Two people carry a 70 kg switchgear unit by a hand-hold in each of its painted steel side plates, so each hold takes about 345 N upward. The plate is 3.42 mm thick, with a window 101.4 mm wide and 42.4 mm high, corners of 2 mm. Taking the plate's outer face as datum, other parts begin 16 mm inward. Bare hands must not touch the cut edge or reach through the window into the unit, which is used indoors and needs flame-retardant materials. The grip is fitted from outside in the last minutes of assembly. 6,000 are needed a year.

The hand needs a closed pocket, so the grip is a cup with a flange. Injection moulding in flame-retardant PC-ABS forms pocket, flange and fastening in one piece.

- The cup is 101 × 42 mm outside and reaches 15 mm inward, 1 mm short of the parts behind. Its 2.5 mm walls leave a hand space of about 96 × 37 mm.
- Lifting presses the cup's top wall against the plate's edge. With the fingers about 5 mm behind the plate, 345 N × 5 mm = 1.7 Nm. The top barb's tongue and slits take 32 of the wall's 90 mm, which leaves a section of 58 × 2.5²/6 = 60 mm³, at about 29 MPa. A third of the fingers' load rests on the tongue itself: 115 N × 4 mm on 30 × 2²/6 = 20 mm³ is about 23 MPa.
- The 121 × 66 mm flange covers the cut edge. It is hollowed 2 mm deep behind, which thins its 4.5 mm section.
- Two barbs, 30 mm long, snap behind the plate with 0.4 mm play and overlap its edge by about 0.5 mm. They need side cores in the mould, but save screws.
- On a closed wall the barbs wouldn't snap in. Flange and floor hold it only 12.5 mm apart, and pressing it in by 0.5 mm would take well over 1,000 N on each barb, more than the plastic stands. So each barb stands on a tongue 30 mm wide and 2 mm thick at its root in the cup's floor, freed by 1 mm slits at both sides and along the flange. The side cores form the slits, which are too narrow for a finger to reach the cut edge. Bent 0.5 mm at 8.7 mm from the floor, the tongue strains by 1.5 × 2 × 0.5/8.7² = 2.0%, which PC-ABS stands once.
- The sheet's tolerance and its paint can add about 0.3 mm to the plate. With only 0.1 mm play the barbs would stop 0.2 mm short of the back of such a plate; 0.4 mm still leaves them 0.1 mm.

The model, in build123d:

```python
"""Lifting grip."""

import math
from functools import partial
from build123d import *

GA10 = 3.42
BARB_HALF = 15
BARB_RELIEF = 0.4
SLIT = 1  # frees the barbs' tongues
O = (0, 0)


def outline(*corners):
    """A polygon; a third number rounds that corner."""
    points = [c[:2] for c in corners]
    if sum(a[0] * b[1] - b[0] * a[1] for a, b in zip(points, points[1:] + points[:1])) < 0:
        points.reverse()
    with BuildSketch() as s:
        Polygon(*points, align=None)
        for radius in sorted({c[2] for c in corners if len(c) > 2 and c[2]}):
            wanted = [c[:2] for c in corners if c[2:] == (radius,)]
            fillet([v for v in s.vertices() if any(math.dist((v.X, v.Y), p) < 1e-5 for p in wanted)], radius)
    return s.sketch


def rect(u0, u1, v0, v1, r=0):
    return outline((u0, v0, r), (u1, v0, r), (u1, v1, r), (u0, v1, r))


def window(centre, width, height, r=0):
    return rect(centre[0] - width / 2, centre[0] + width / 2, centre[1] - height / 2, centre[1] + height / 2, r)


PLANES = {"x": (Plane.YZ, 1), "y": (Plane.XZ, -1), "z": (Plane.XY, 1)}


def pad(axis, start, end, *sketches, taper=0, mode=Mode.ADD):
    """Extrudes sketches along an axis from start to end; with taper they narrow on the way."""
    plane, sign = PLANES[axis]
    base, length = plane.offset(sign * start), sign * (end - start)
    solids = []
    for face in (f for s in sketches for f in s.faces()):
        solid = Solid.extrude(base * face, base.z_dir * length)
        if taper:
            walls = [f for f in solid.faces() if abs(f.normal_at().dot(base.z_dir)) < 0.5]
            solid = solid.draft(walls, base, math.copysign(1, length) * taper)
        solids.append(solid)
    add(solids, mode=mode)


cut = partial(pad, mode=Mode.SUBTRACT)

cup = window(O, 101, 42, 2.5)
edge = BARB_HALF + SLIT
hollows = (window((0, 6.5), 116, 61, 1) - cup - window(O, 2 * edge + 3, 90)).faces()  # behind the flange
with BuildPart() as p:
    pad("x", 0, 4.5, window((0, 6.5), 121, 66, 2), taper=1)
    pad("x", 0, -15, cup, taper=1)
    cut("x", 0, 2, *hollows, taper=1)
    cut("x", 4.5, -12.5, window(O, 96, 37, 1.5), taper=1)
    for s in (-1, 1):  # barbs, each on a tongue that is rooted in the floor
        cut("x", -16, -SLIT / 2, rect(-edge, edge, s * 20.2, s * 22))  # thins the tongue to 2, without a step at its root
        # 0.4 play, of which the sheet's tolerance and paint can take 0.3
        pad("y", -BARB_HALF, BARB_HALF, outline((-GA10 - 0.4, s * 20), (-GA10 - 0.4, s * 21.7), (-8.3, s * 20)))
        cut("x", -12.5, -SLIT / 2, *[outline((t * BARB_HALF, s * 18), (t * edge, s * 18), (t * edge, s * 22), (t * (BARB_HALF - 0.1), s * 22))
                                     for t in (-1, 1)])
        # the slit along the flange, with draft for the side cores
        cut("y", -edge, edge, outline((-SLIT, s * 18), (0, s * 18), (BARB_RELIEF, s * 42), (-SLIT - BARB_RELIEF, s * 42)))

result = p.part
```
